- One of two runners under a 34 kg spraying drone.
- Two legs stand on it, 68 mm each side of its middle, through tee fittings: bore 20.25 mm, 38 mm long, each with an M3 cross bolt square to its leg, 20 degrees off horizontal.
- Rubber feet push over both ends and carry it clear of the ground.
- Hard landing: 250 N upward at each foot.
- The drone must stand on a 15 degree slope, so the runner should be at least 450 mm long; transport allows 600 mm.
- Stones, mud, fertiliser.
- Hirers bend these, so a spare must be cheap and quick to fit. 4,000 a year plus spares.

As the part most likely to be bent, the skid is as plain as possible: a 490 mm length of 20 x 1.5 mm tube, sawn and with two cross holes drilled in a jig. It has no ends to form and no handed version. 6061-T6 gives the strength, and anodising slows attack by fertiliser.

The worst bending is at a tee. With the ground's push taken at the very end, 250 N x 177 mm = 44 N m. The tube's section modulus is 375 mm3, so the stress is 118 MPa against a yield of 276.

The 3.4 mm holes go through 20 degrees off horizontal, as the tees' bolts do. There they lie near the neutral axis of the landing load and cost only about 3% of the stiffness. They stand 136 mm apart, in line with the legs, and leave 177 mm beyond each leg for the foot and for stability.

CAD program (CadQuery, mm):

```python
"""Skid. The origin is its middle, y runs along it and z up the legs, which lean 20 degrees from upright; so the holes, along x, are 20 degrees off horizontal on the drone."""

import cadquery as cq

M3_CLEAR = 3.4
LEG_Y = 68
LEG_D = 20
LEG_WALL = 1.5
SKID_L = 490


holes = (
    cq.Workplane("YZ")
    .pushPoints([(LEG_Y, 0), (-LEG_Y, 0)])
    .circle(M3_CLEAR / 2)
    .extrude(LEG_D, both=True)
)

skid = (
    cq.Workplane("XZ")
    .circle(LEG_D / 2)
    .circle(LEG_D / 2 - LEG_WALL)
    .extrude(SKID_L / 2, both=True)
    .cut(holes)
)

result = skid
```
